- Seat for a drone's satellite receiver on top of its mast.
- Mast: upright tube, 7.94 mm outside. Datum: its top end, z up.
- Receiver: flat round puck, 54 mm across and 40 g, with a central pin below, 4.8 mm thick and 2.5 mm long. Its lead, 3 mm thick, leaves the underside 21 mm from the middle and runs down to the mast. It must sit level and centred.
- The receiver holds a compass, so nothing magnetic may be near it.
- Load: three times the receiver's weight in a hard landing.
- Outdoors, in spray drift; 300 a year.

The piece joins a tube to a disc on one axis, so it is turned from bar, drilled and parted off. A few hundred a year don't justify a mould. 6061 is not magnetic, and anodising protects it.

Below, a 12 mm boss has an 8.1 mm bore, 6 mm deep, that slips over the mast with 0.08 mm of glue all round. The bore ends on a shoulder at z = 0, which rests on the tube's end and sets the height.

Above, a flat disc of 36 mm carries the receiver. That is two thirds of the puck's width, enough to glue it level while its rim stays free for the lead. A 5 mm hole through the middle takes the pin. It is 3 mm deep, so the 2.5 mm pin doesn't touch the mast.

The underside runs from boss to rim as a cone, which leaves the metal near the middle where the load passes.

CAD program (CadQuery, mm):

```python
"""Antenna dish."""

import cadquery as cq

LEAD_IN = 0.5
MAST_BORE = 8.1
DISH_OUTSIDE, DISH_BORE, DISH_PILOT = [(-6, 6), (-1, 6), (1, 18), (3, 18)], 6, 5


def lathe(outside, inside):
    """A piece that is round about z, from (z, radius) lists."""
    points = [(r, z) for z, r in (*outside, *reversed(inside))]
    return cq.Workplane("XZ").polyline(points).close().revolve(360, (0, 0, 0), (0, 1, 0))


bore_r = MAST_BORE / 2
result = lathe(
    DISH_OUTSIDE,
    [
        (-DISH_BORE, bore_r + LEAD_IN),
        (-DISH_BORE + LEAD_IN, bore_r),
        (0, bore_r),
        (0, DISH_PILOT / 2),
        (DISH_OUTSIDE[-1][0], DISH_PILOT / 2),
    ],
)
```
